Two jet bars of square stainless tube, 19.05 mm outside with a 3 mm wall, need their ends closed and held, and one piece should serve both: four a robot, 800 a year. Counted outward from the tube's end, the first bar hangs under a base plate whose M5 threads stand upright over the point at 7 mm, and the second bar lies between side plates whose inner faces are at 25.4 mm, each giving one M5 × 12 screw through 6.35 mm of plate along the bar's axis. Inside are water at up to 6 bar or steam at 2.6 bar and 140 °C, and no hole may open into the tube.

A plug that is welded to the tube and matches it outside is simply a length of square bar. I saw 19.05 mm bar of stainless 304, which welds cleanly to the tube, to 25.4 mm, so that it reaches the side plate exactly.

Each piece carries both fastenings, which saves a second kind of part for the price of one spare hole. A 5.5 mm hole runs across it 7 mm from the tube for the upright screw. An M5 thread, 10 mm deep, enters the outer face for the screw along the axis, which engages 12 − 6.35 = 5.65 mm.

The holes keep apart: 4.25 mm of solid steel lie between the tube and the cross hole, and 5.65 mm between the cross hole and the thread. The bar stays tight whichever is used. Water at 6 bar pushes on the 13 mm square bore with only about 100 N, which the weld carries easily.

The part in build123d (millimetres):

```python
"""Bar end. The steam bar is held by the thread in its end, the spray bar by the hole across it."""

from build123d import *

ADD = Mode.ADD
CUT = Mode.SUBTRACT
LOW = (Align.CENTER, Align.CENTER, Align.MIN)
Y = Vector(0, 1, 0)
Z = Vector(0, 0, 1)
CLEAR = {3: 3.4, 4: 4.5, 5: 5.5, 6: 6.6, 8: 9}  # clearance holes, ISO 273 medium
SPRAY_BAR = 19.05
BAR_END = 25.4
BAR_SCREW = 7


def rounds(places, way, d, length, mode=ADD):
    """Round bosses or holes that start at each of the places."""
    add([Solid.make_cylinder(d / 2, length, Plane(at, z_dir=way)) for at in places], mode=mode)


def holes(places, way, d, depth):
    rounds(places, way, d, depth, CUT)


with BuildPart() as p:
    Box(SPRAY_BAR, SPRAY_BAR, BAR_END, align=LOW)
    holes([(0, 0, BAR_END)], -Z, 5, 10)
    holes([(0, -SPRAY_BAR / 2, BAR_SCREW)], Y, CLEAR[5], SPRAY_BAR)

result = p.part
```
